Near each end of its stroke, a cylinder's piston pushes a tapered plastic sleeve, 32.9 mm across near the tip and 33.6 mm at the root, into the end cap. This ring must then seal round the sleeve and trap air at up to 30 bar on the piston side. When the piston reverses, air at up to 12 bar arrives from the other side and must get past freely.

The ring lives in a cap groove 44.4 mm in diameter and 5 mm wide. The groove's far wall has a 34.8 mm opening; the wall toward the piston has a 39.6 mm opening, through which the ring is fitted. The sleeve has a 3 mm tapered nose that starts at 30 mm. Make 40,000 a year, for -20 to +80 °C.

The ring has to seal one way and leak the other, so I let it float and work as its own check valve. It is 4.6 mm thick in the 5 mm groove. Trapped air pushes its flat face onto the far wall and presses its lip, 32.2 mm when free, onto the sleeve.

On reversal it shifts 0.4 mm, which opens about π × 34.8 × 0.4 = 44 mm² behind it. The air then goes round the outside and out through eight slots, 6 × 1.6 mm, in the face toward the piston.

Eight small ribs on the rim keep the ring central with 0.25 mm of play at the flat face and 0.19 mm where their draft makes them widest, so it meets the sleeve's nose squarely and air still passes between them. TPU is flexible enough to fold through the 39.6 mm opening. The ring is injection moulded, gated on its rim and parted clear of the sealing edge.

The part in CadQuery (millimetres):

```python
"""Cushion seal. A floating check valve: its flat face shuts on the groove's wall, its slotted face lets air in."""

import math

import cadquery as cq

THROAT_D = 34.8
CUSHION_GROOVE_D = 44.4
CUSHION_SEAL_L, CUSHION_SEAL_R, CUSHION_LIP_AT, CUSHION_LIP_L = 4.6, 21.3, 3.7, 4.2
CUSHION_SEAL = ((THROAT_D / 2, 0), (CUSHION_SEAL_R - 0.1, 0), (CUSHION_SEAL_R, CUSHION_LIP_AT), (CUSHION_SEAL_R - 0.1, CUSHION_SEAL_L), (19.6, CUSHION_SEAL_L),
                (18.9, 2), (18.2, 2), (17.2, CUSHION_LIP_L), (16.4, CUSHION_LIP_L), (16.1, CUSHION_LIP_AT), (17.2, 1.2))
CENTRING_RIB_D, CUSHION_PLAY = 2, 0.25  # ribs keep the cushion seal central, yet free to float
RETURN_SLOTS, RETURN_SLOT_W, RETURN_SLOT_DEPTH = 8, 6, 1.6  # let incoming air round the cushion seal


seal = cq.Workplane("XZ").polyline(CUSHION_SEAL).close().revolve(360, (0, 0), (0, 1))

rib = cq.Solid.makeCone(
    CENTRING_RIB_D / 2,
    CENTRING_RIB_D / 2 + CUSHION_LIP_AT * math.tan(math.radians(1)),
    CUSHION_LIP_AT,
)
ribs = (
    cq.Workplane("XY")
    .polarArray((CUSHION_GROOVE_D - CENTRING_RIB_D) / 2 - CUSHION_PLAY, 180 / RETURN_SLOTS, 360, RETURN_SLOTS)
    .eachpoint(lambda loc: rib.moved(loc))
)

slots = (
    cq.Workplane("XY", origin=(0, 0, CUSHION_SEAL_L - RETURN_SLOT_DEPTH))
    .polarArray(CUSHION_SEAL_R - 1, 0, 360, RETURN_SLOTS)
    .rect(4, RETURN_SLOT_W)
    .extrude(RETURN_SLOT_DEPTH + 1, taper=-3)
)

result = seal.union(ribs).cut(slots)
```
